- Closes round 8 mm holes in the plastic parts of a laboratory balance, against dust, splashes and the eye.
- Two holes are 3.3 mm deep, with a screw head at the bottom, 5.5 mm across and 2.4 mm high.
- Two go through a 2.5 mm deck. A service technician opens these to pass a key through, and closes them again.
- Round the hole, a cover may take up to 11 mm across and 2 mm in height. On the deck lies a steel sheet, 0.61 mm thick, with an 11 mm hole round each of the two holes.
- It must stay in by itself, go in and out by hand, and put up with water and 70% ethanol.
- No load but its own grip.
- Each balance has four: 12,000 a year.

The plug has to hold by its own squeeze in two different holes and come out again, so it is moulded in a soft thermoplastic elastomer.

A skirt 3 mm long enters the hole. It carries a bead 8.5 mm across, which the 8 mm hole squeezes by 0.25 mm all round; the bead sits 2 to 2.4 mm down, still inside the 2.5 mm deck. The tip narrows to 7.6 mm, to find the hole.

The skirt is hollow, about 6 mm inside. That makes it soft enough to push in by hand, and it lets the plug go over the 5.5 mm screw head, which ends 0.9 mm under the plug's roof.

The head is 10 mm across and 1.8 mm thick, with a rounded edge. It covers the rim of the hole by 1 mm. Over a screw it can be lifted with a fingernail. On the deck it can't: there it lies in the steel sheet's 11 mm hole, with 0.5 mm of room all round. Of a head 1 mm thick, only 0.39 mm of rounded edge would stand out there. At 1.8 mm it stands 1.19 mm above the sheet, and two fingernails can grip it. There is no undercut but the bead, which the soft material lets pass when the plug leaves the mould.

The model, in OpenSCAD:

```openscad
// Cap plug.

$fn = 96;

CAP_BORE = 8;
r = CAP_BORE / 2;

rim_r = 5;
rim_h = 1.8;  // stands out of the 0.61 mm sheet on the deck, for two fingernails
rim_fillet = 0.5;

rotate_extrude()
    polygon(concat(
        [
            [0, 0], [2.95, 0], [3, -3],
            [r - 0.2, -3], [r + 0.25, -2.4], [r + 0.25, -2],
            [r + 0.05, -1.4], [r + 0.05, 0],
            [rim_r, 0]
        ],
        // rounded top edge of the rim
        [for (i = [0 : 24])
            let (a = 90 * i / 24)
            [rim_r - rim_fillet + rim_fillet * cos(a),
             rim_h - rim_fillet + rim_fillet * sin(a)]],
        [[0, rim_h]]
    ));
```
